Where a humanoid robot's arm leaves its chest there is an opening 94 mm wide, from 100 mm below the shoulder axis to 42 mm above it, with 42 mm corner radii, and it has to be closed round the turning arm bracket, whose corners sweep a 74.5 mm circle about that axis. The only support is a frame plate square to the axis and deep inside: the chest's skin lies about 69 mm out from it, and the arm's next joint turns from 81 mm outward. The bracket's drive stands on the plate about the same axis: 82 mm across for the first 19 mm, and at most 76 mm from there to its end, 56 mm out. Two M3 threads in the plate, 70 mm below the axis and 24 mm to either side, are free for it; the piece carries no load but is in full view, and we use 40 a year.

Forty pieces a year in a shape that follows the styling suit printed PA12, painted black. The face is 2.5 mm thick and stands 61.8 mm out from the frame plate, a little inside the chest's skin. A rim 18 mm deep runs back into the opening with 1 mm of gap all round, so no edge shows.

A 77 mm hole lets the bracket turn with about 1.2 mm to spare at its corners. Round it a thin collar stands out 12 mm and hides the gap from the side; it ends 7 mm short of the next joint.

Two hollow posts reach back to the plate. The screw heads sit at the bottom of them on a 2.5 mm floor, so short M3 screws do, and the 6.2 mm wells guide the driver. The posts stand clear below the drive.

The part in build123d (millimetres):

```python
"""Shoulder cover. Closes the armhole round the shoulder yoke. x runs outward from the robot's middle plane, with the frame plate's outer face at 116.2; y counts from the shoulder axis;
z counts from the floor, with the shoulder axis at 1432."""

import math
from dataclasses import dataclass
from build123d import *

SHOULDER_X, SHOULDER_Y, SHOULDER_Z = 239, 12, 1432
CLEAR = {2: 2.4, 2.5: 2.9, 3: 3.4, 4: 4.5, 5: 5.5, 6: 6.6, 10: 11}  # ISO 273 medium
SEAL_SEAT = 4
NUT_FRONT = 2.5
HUB_NUT_T = 4
CODE_DISC, CODE_DISC_Z = (17, 29.5, 1.5), 0.7  # bore, outside, thickness; from the motor housing's wall
DISC_NUT_L = 3.7
SHIELD_T = 2
CASE_WALL = 2
ROTOR_BEARING = (15, 24, 5)  # 6802
BOARD_T = 1.6
BOARD_GAP = 3.5
CAP_ROOM = 5.2
CAP_T = 1.2
MOTOR_LEADS = {50: (1.6, 4.8, 3.7), 70: (3, 7.2, 5)}  # where the motor's three leads are soldered: hole, pitch, from the edge
TERMINALS = {50: (5.5, 19.5), 70: (7, 26.5)}
GEAR_EFFICIENCY = 0.7


@dataclass(frozen=True)
class Unit:
    """A size of joint unit. Its z runs from the output face into the case."""
    size: int  # of the strain wave set
    ratio: int
    spline: tuple  # circular spline: outside, width, bolt circle, screw, screw length
    cup: tuple  # flexspline: diameter, length, boss, boss bore
    boss: tuple  # the flexspline's eight screws: bolt circle, screw length, clamp ring thickness; how far its boss is let into the hub
    output: tuple  # the link's six screws and two dowels: bolt circle, screw, screw length, grip in the link
    bearing: tuple  # crossed roller: bore, outside, width
    seal: tuple  # bore, outside, width
    motor: tuple  # outside, stack, end winding, stator bore, rotor bore
    case: tuple  # screw, screw length, thickness of the link's ring, number of screws
    nose: int  # thread of the bearing nut
    board: int  # diameter of the driver board
    rating: tuple  # motor N m, motor rpm, gear set rated N m, joint peak N m
    grams: tuple  # circular spline, flexspline, wave generator, stator, rotor, bearing outer, bearing inner
    variant: str = ""  # in the names of the pieces that a longer motor changes

    z_bearing = NUT_FRONT + SEAL_SEAT + 0.5
    z_seal = property(lambda u: min(NUT_FRONT, u.z_bearing - u.seal[2] - 0.25))
    z_ring = property(lambda u: u.z_bearing + u.bearing[2])
    z_hub = property(lambda u: u.z_ring + HUB_NUT_T)
    z_cup = property(lambda u: u.z_hub - u.boss[3])
    z_spline = property(lambda u: u.z_cup + u.cup[1])
    z_shield = property(lambda u: u.z_spline + u.spline[1])
    z_split = property(lambda u: u.z_shield + SHIELD_T)
    z_flange = property(lambda u: u.z_shield + SHIELD_T + u.spline[3] + 3)
    z_stack = property(lambda u: u.z_shield + 8)
    z_stack_end = property(lambda u: u.z_stack + u.motor[1])
    z_wall = property(lambda u: u.z_stack_end + u.motor[2] + 1 + CASE_WALL)
    z_board = property(lambda u: u.z_wall + BOARD_GAP)
    z_disc_nut = property(lambda u: u.z_wall + CODE_DISC_Z + CODE_DISC[2] - DISC_NUT_L)
    z_rear_bearing = property(lambda u: u.z_disc_nut - ROTOR_BEARING[2])
    z_tube = property(lambda u: u.z_board + BOARD_T + 1.3)
    length = property(lambda u: u.z_board + BOARD_T + CAP_ROOM + CAP_T)
    rated = property(lambda u: min(math.floor(u.rating[0] * u.ratio * GEAR_EFFICIENCY), u.rating[2]))
    case_d = property(lambda u: u.motor[0] + 2 * CASE_WALL)
    case_pcd = property(lambda u: u.spline[0] + 2 * u.case[0])
    flange_d = property(lambda u: u.spline[0] + 4 * u.case[0])
    plate = property(lambda u: u.output[3] + u.output[1] + 0.5)  # how far a link's plate stands out from the output face
    hub_r = property(lambda u: u.seal[0] / 2 + 3.5)
    hub_thread = property(lambda u: u.bearing[0] - 1)
    dowels = property(lambda u: bolt_circle(u.output[0], 2, 90))
    output_holes = property(lambda u: bolt_circle(u.output[0], 2) + bolt_circle(u.output[0], 4, 45))
    boss_holes = property(lambda u: bolt_circle(u.boss[0], 8, 22.5))
    closing_holes = property(lambda u: bolt_circle(u.case_pcd, 2, 90))
    spline_holes = property(lambda u: bolt_circle(u.spline[2], 12))
    case_holes = property(lambda u: bolt_circle(u.case_pcd, u.case[3], 90 + 180 / u.case[3]))
    cover_holes = property(lambda u: both([polar(u.case_pcd / 2, -30)]))
    board_holes = property(lambda u: bolt_circle(u.board - 7, 2))
    plug = property(lambda u: TERMINALS[u.board][1])
    phase_leads = property(lambda u: (0, MOTOR_LEADS[u.board][2] - u.board / 2))
    motor_name = property(lambda u: f"{u.size}{u.variant}")


MEDIUM = Unit(20, 160, (70, 7.5, 62, 3, 16), (50.8, 21.3, 32, 16), (24, 16, 4, 2), (32, 5, 12, 4), (40, 65, 10), (45, 52, 4), (60, 10, 4.5, 43, 33),
              (3, 25, 8, 12), 72, 50, (0.5, 4800, 52, 120), (130, 38, 84, 138, 54, 93, 67))
SHOULDER_REACH = 67
WALL = 2.5
BOSS_D = 8.6
WELL_D = 6.2
ARMHOLE = (94, 1332, 1474)  # width, bottom, top
CUT = Mode.SUBTRACT


def polar(radius, angle, centre=(0, 0)):
    return centre[0] + radius * math.cos(math.radians(angle)), centre[1] + radius * math.sin(math.radians(angle))


def bolt_circle(diameter, count, start=0, centre=(0, 0)):
    return [polar(diameter / 2, start + 360 * k / count, centre) for k in range(count)]


def both(half):
    """Points or corners, followed by their mirror images across u = 0."""
    return [*half, *[(-u, *rest) for u, *rest in reversed(half)]]


def rim(corners):
    """A closed wire through corners (x, y, z, radius)."""
    ends, edges = [], []
    for before, corner, after in zip([corners[-1], *corners[:-1]], corners, [*corners[1:], corners[0]]):
        at = Vector(corner[:3])
        back, on = (Vector(before[:3]) - at).normalized(), (Vector(after[:3]) - at).normalized()
        radius, half = corner[3], math.radians(back.get_angle(on)) / 2
        ends.append((at + back * radius / math.tan(half), at + on * radius / math.tan(half)))
        if radius:
            edges.append(Edge.make_three_point_arc(ends[-1][0], at + (back + on).normalized() * (radius / math.sin(half) - radius), ends[-1][1]))
    edges += [Edge.make_line(a[1], b[0]) for a, b in zip(ends, [*ends[1:], ends[0]]) if (a[1] - b[0]).length > 1e-5]
    return Wire(edges)


def outline(corners):
    """A sketch through corners (u, v) or (u, v, radius)."""
    return Face(rim([(u, v, 0, radius[0] if radius else 0) for u, v, *radius in corners]))


def block(u0, u1, v0, v1, radius=0):
    return outline([(u0, v0, radius), (u1, v0, radius), (u1, v1, radius), (u0, v1, radius)])


def disc(diameter, centre=(0, 0)):
    return Face(Wire.make_circle(diameter / 2, Plane((*centre, 0))))


def plane(axis, at):
    """The sketch plane across an axis: (u, v) is (y, z) across x, (x, z) across y and (x, y) across z."""
    return {"x": Plane.YZ.offset(at), "y": Plane.XZ.offset(-at), "z": Plane.XY.offset(at)}[axis] if isinstance(axis, str) else axis.offset(at)


def pad(axis, sketches, start, end, mode=Mode.ADD):
    """Extrudes sketches along an axis, or along a plane's normal, in the part that is being built."""
    way = plane(axis, end).origin - plane(axis, start).origin
    extrude([plane(axis, start) * s for s in (sketches if isinstance(sketches, list) else [sketches])], way.length, way.normalized(), mode=mode)


def holes(axis, points, diameter, start, end):
    pad(axis, [disc(diameter, p) for p in points], start, end, CUT)


X = Vector(1, 0, 0)
Z = Vector(0, 0, 1)
SHOULDER_PITCH = Plane((SHOULDER_X - SHOULDER_REACH, SHOULDER_Y, SHOULDER_Z), Z, -X)
TORSO_X = SHOULDER_PITCH.origin.X - MEDIUM.z_flange - MEDIUM.case[2]  # inner face of a side plate
ARMHOLE_FIXINGS = [(SHOULDER_Y + y, 1362) for y in (-24, 24)]
ARMHOLE_SKETCH = lambda gap: block(SHOULDER_Y - ARMHOLE[0] / 2 + gap, SHOULDER_Y + ARMHOLE[0] / 2 - gap, ARMHOLE[1] + gap, ARMHOLE[2] - gap, 42 - gap)

face, foot = 178, TORSO_X + MEDIUM.case[2]
points = [(y - SHOULDER_Y, z) for y, z in ARMHOLE_FIXINGS]
with BuildPart() as part:
    pad("x", Pos(-SHOULDER_Y, 0) * ARMHOLE_SKETCH(1), face - 18, face)
    pad("x", Pos(-SHOULDER_Y, 0) * ARMHOLE_SKETCH(3), face - 18, face - WALL, CUT)
    pad("x", [disc(BOSS_D + 1, p) for p in points], foot, face)
    pad("x", disc(81, (0, SHOULDER_Z)), face, face + 12)
    holes("x", [(0, SHOULDER_Z)], 77, foot, face + 12)
    holes("x", points, CLEAR[3], foot, face)
    holes("x", points, WELL_D, foot + WALL, face)

result = part.part
```
